This tub closes the underside of a tiny model-aircraft servo and drops into a 16.2 x 8.4 mm airframe pocket; 200,000 a year, -10 to 60 °C. From the middle of its underside (z up), its rim at z = 10 meets a 16 x 8.2 mm cover, held by 1 mm thread-forming screws: two from above at (-7.1, ±3.2), tips at z = 7.1, and one from below at (6.6, 2.7), head 1.6 x 0.5 mm. It carries a 14.74 x 6.94 mm deck by 0.6 mm ears flush with the rim (two 11 mm long to y = ±3.78, one 3.2 mm wide to x = 7.68), presses up a 6 mm motor at x = 4 whose end, with a central bearing, is at z = 1.1, backs a 6.7 mm board at x = -3.9, z = 3.9, and lets three 0.8 mm wires out at x = -8, z = 2.9, under the deck's dovetailed shutter (at the rim 3.74 mm wide outside, 0.2 mm wider a side 0.7 mm in; sides leaning in 3° down to its foot at z = 3.2).

The volume and the fine detail call for one injection moulding in PA6. The outside is 16.0 x 8.2 mm at the rim, 0.1 mm inside the pocket on each side except at a fine bead, 0.04 mm high, and leans in by 0.6° for release. Walls are 0.6 mm. The rebates for the deck's ears are cut to leave 0.29 mm of skin.

Pillars stand only at the two cover screws. Their 0.8 mm pilots take the last 2.9 mm of each screw and end 0.55 mm below the tips. The third screw's head sinks into a 0.55 mm counterbore, so nothing stands proud, and a boss thickens the floor there.

Two floor ribs reach z = 1.14, which presses the motor up by 0.04 mm; they stand each side of its bearing. Two ledges stop 0.15 mm under the board's edges.

The wire slot is open at the rim, so the mould needs no slide. Its sides widen inward to hold the shutter, and lean 3° so that core and cavity can shut off on them. A slanted facet takes off one bottom corner.

The part in build123d (millimetres):

```python
"""Lower case."""

import math
from build123d import *

CASE_L, CASE_W, CORNER_R, EDGE_R, DRAFT = 16.0, 8.2, 0.3, 0.15, 0.6
SEAM = 10.0
BEAD_X, BEAD_W, BEAD_H = -7.2, 0.35, 0.04  # fine line down the front
RELIEF_L, RELIEF_W, RELIEF_H = 2.3, 1.9, 1.0  # a slanted facet takes off the bottom front corner at the motor end
WALL, ROOM_R, INSIDE_R = 0.6, 0.25, 0.15
SEAT_FIT, LEAD_IN, FINE_LEAD = 0.03, 0.15, 0.1  # play a side round the deck; chamfers, and those beside thin walls
DECK_UNDER = 9.1
EAR_W, EAR_T, SIDE_EAR_L, END_EAR_L = 0.28, 0.6, 11.0, 3.2  # the deck's ears lie in rebates of the lower case, and the cover clamps them
BACK_RIB_PITCH, BACK_RIB_L, BACK_PRESS = 3.6, 3.0, 0.04  # two ribs on the floor press the motor against the deck
LEDGE_L, LEDGE_LAP = 1.2, 0.25  # two ribs under the board's edges
OUTPUT_X = -3.9
MOTOR_X = 4.0
SCREW_X = 7.1
SCREW_Y = 3.2
COVER_SCREWS = [(-SCREW_X, -SCREW_Y), (-SCREW_X, SCREW_Y)]
TOP_SEAT_Z = 16.1
COVER_SCREW_L = 9
FLOOR_SCREW = (6.6, 2.7)
COUNTERBORE_D = 1.7
FLOOR_SEAT_Z = 0.55
FLOOR_BOSS_Z = 1.05
CLEAR_D, PILOT_D, PILLAR_R, TIP_ROOM = 1.1, 0.8, 1.05, 0.55
END_PLAY = 0.15
MOTOR_L = 8.0
BOARD_Z = 3.9
BOARD_W = 6.7
EXIT_Z, EXIT_H = 2.9, 0.6  # the lead's way out, at the foot of a slot in the end wall at -x; the deck's shutter closes the slot and squeezes it by a quarter
EXIT_W, DOVETAIL, SHUTTER_T = 3.8, 0.2, 0.7  # at the rim; the slot widens inward, so that a pull on the lead can't lift the shutter out
SHUT_OFF = 3  # degrees that the slot's sides lean
MOTOR_Z = DECK_UNDER - MOTOR_L
DOWN = (0, 0, -1)
ON_FLOOR = (Align.CENTER, Align.CENTER, Align.MIN)
HANGING = (Align.CENTER, Align.CENTER, Align.MAX)


def level(z):
    return Plane.XY.offset(z)


def edges_at(builder, z):
    return builder.edges().filter_by(lambda e: abs(e.bounding_box().min.Z - z) < 1e-4 and abs(e.bounding_box().max.Z - z) < 1e-4)


def rim_at(builder, z, diameter):
    return edges_at(builder, z).filter_by(GeomType.CIRCLE).filter_by(lambda e: abs(2 * e.radius - diameter) < 1e-3)


def drafted(plan, rise, angle=DRAFT, end_radius=0.0):
    """A plan extruded up or down from its level, its sides leaning in as a mould wants them, and its far edge rounded."""
    way, start = (0, 0, math.copysign(1, rise)), plan.faces()[0].center()
    with BuildPart() as prism:
        extrude(plan, abs(rise), dir=way)
        draft(prism.faces().filter_by(Plane.XY, reverse=True), Plane(start, z_dir=way), angle)
        if end_radius:
            fillet(edges_at(prism, start.Z + rise), end_radius)
    return prism.part


def case_plan(z):
    with BuildSketch(level(z)) as plan:
        RectangleRounded(CASE_L, CASE_W, CORNER_R)
    return plan.sketch


def room_plan(z, screws, inset=0.0):
    """The inside of the case, round the pillars of those screws."""
    with BuildSketch(level(z)) as plan:
        Rectangle(CASE_L - 2 * (WALL + inset), CASE_W - 2 * (WALL + inset))
        with Locations([(x + math.copysign(PILLAR_R, x), y + math.copysign(PILLAR_R, y)) for x, y in screws]):
            RectangleRounded(4 * PILLAR_R + 2 * inset, 4 * PILLAR_R + 2 * inset, PILLAR_R + inset, mode=Mode.SUBTRACT)
        fillet(plan.vertices().filter_by(lambda v: min(CASE_L / 2 - abs(v.X), CASE_W / 2 - abs(v.Y)) < WALL + inset + 1e-4), ROOM_R)
    return plan.sketch


def bead_plan():
    with BuildSketch(level(SEAM)) as plan:
        with Locations((BEAD_X, -CASE_W / 2 - BEAD_H)):
            Rectangle(BEAD_W, WALL / 2, align=(Align.CENTER, Align.MIN))
    return plan.sketch


def ear_plan(z, play=0.0):
    """The deck's three ears, which reach back into it by their own width; with play, the rebates that take them."""
    with BuildSketch(level(z)) as plan:
        with GridLocations(0, CASE_W - 2 * WALL, 1, 2):
            Rectangle(SIDE_EAR_L + 2 * play, 2 * (EAR_W + play))
        with Locations((CASE_L / 2 - WALL, 0)):
            Rectangle(2 * (EAR_W + play), END_EAR_L + 2 * play)
    return plan.sketch


def relief_plane(inset=0.0):
    """The facet at the bottom front corner; it faces out of the case."""
    return Plane((CASE_L / 2, -CASE_W / 2, RELIEF_H), z_dir=(1 / RELIEF_L, -1 / RELIEF_W, -1 / RELIEF_H)).offset(-inset)


def dovetail(foot, beyond=0.0, play=0.0):
    """A wedge in the end wall at -x, from the seam down to its foot: with play the shutter; run on beyond both its faces, the lead's slot."""
    skin, half = -CASE_L / 2, EXIT_W / 2 - play
    side = [(skin - beyond, half - DOVETAIL * beyond / SHUTTER_T), (skin + SHUTTER_T, half + DOVETAIL)]
    if beyond:
        side.append((skin + SHUTTER_T + beyond, half + DOVETAIL))
    with BuildPart() as wedge:
        with BuildSketch(level(SEAM)):
            Polygon(*[(x, -y) for x, y in side], *side[::-1], align=None)
        extrude(amount=SEAM - foot, dir=DOWN)
        rim = Plane((0, 0, SEAM), z_dir=DOWN)
        draft(wedge.faces().filter_by(lambda f: abs(f.center().Y) > half / 2), rim, SHUT_OFF)
        draft(wedge.faces().filter_by(Axis.X), rim, DRAFT)
    return wedge.part


def lead_slot():
    return dovetail(EXIT_Z - EXIT_H / 2, beyond=WALL)


def lower_room():
    """What the lower case's core forms; the floor follows the relief."""
    with BuildPart() as room:
        add(drafted(room_plan(SEAM, COVER_SCREWS), WALL - SEAM, end_radius=INSIDE_R))
        split(bisect_by=relief_plane(WALL), keep=Keep.BOTTOM)
    return room.part


with BuildPart() as case:
    # One tub from the floor to the rim
    add(drafted(case_plan(SEAM), -SEAM, end_radius=EDGE_R))
    add(drafted(bead_plan(), EDGE_R - SEAM))
    split(bisect_by=relief_plane(), keep=Keep.BOTTOM)
    add(lower_room(), mode=Mode.SUBTRACT)

    # Ribs behind the motor, each side of its rear bearing; ledges under the board
    with Locations((MOTOR_X, 0, WALL)), GridLocations(BACK_RIB_PITCH, 0, 2, 1):
        Box(WALL, BACK_RIB_L, MOTOR_Z + BACK_PRESS - WALL, align=ON_FLOOR)
    chamfer(edges_at(case, MOTOR_Z + BACK_PRESS).filter_by(Axis.Y), FINE_LEAD)
    for side in (-1, 1):
        with BuildSketch(level(WALL), mode=Mode.PRIVATE) as ledge:
            with Locations((OUTPUT_X, side * (BOARD_W / 2 - LEDGE_LAP + WALL / 2))):
                Rectangle(LEDGE_L, WALL)
        add(drafted(ledge.sketch, BOARD_Z - END_PLAY - WALL))

    # Rebates for the deck's ears, and the slot for the lead
    extrude(ear_plan(SEAM, SEAT_FIT), EAR_T, dir=DOWN, mode=Mode.SUBTRACT)
    add(lead_slot(), mode=Mode.SUBTRACT)

    # Pilots for the cover screws; boss and counterbore for the floor screw
    with Locations(level(SEAM)), Locations(COVER_SCREWS):
        Cylinder(PILOT_D / 2, SEAM - (TOP_SEAT_Z - COVER_SCREW_L - TIP_ROOM), align=HANGING, mode=Mode.SUBTRACT)
    chamfer(rim_at(case, SEAM, PILOT_D), LEAD_IN)
    with BuildSketch(level(WALL / 2)):
        with Locations(Vector(FLOOR_SCREW) + (PILLAR_R, PILLAR_R)):
            RectangleRounded(COUNTERBORE_D + 2 * (WALL + PILLAR_R), COUNTERBORE_D + 2 * (WALL + PILLAR_R), COUNTERBORE_D / 2 + WALL)
        Rectangle(CASE_L - WALL, CASE_W - WALL, mode=Mode.INTERSECT)
    extrude(amount=FLOOR_BOSS_Z - WALL / 2)
    with Locations(FLOOR_SCREW):
        Cylinder(COUNTERBORE_D / 2, FLOOR_SEAT_Z, align=ON_FLOOR, mode=Mode.SUBTRACT)
        Cylinder(CLEAR_D / 2, FLOOR_BOSS_Z, align=ON_FLOOR, mode=Mode.SUBTRACT)

result = case.part
```
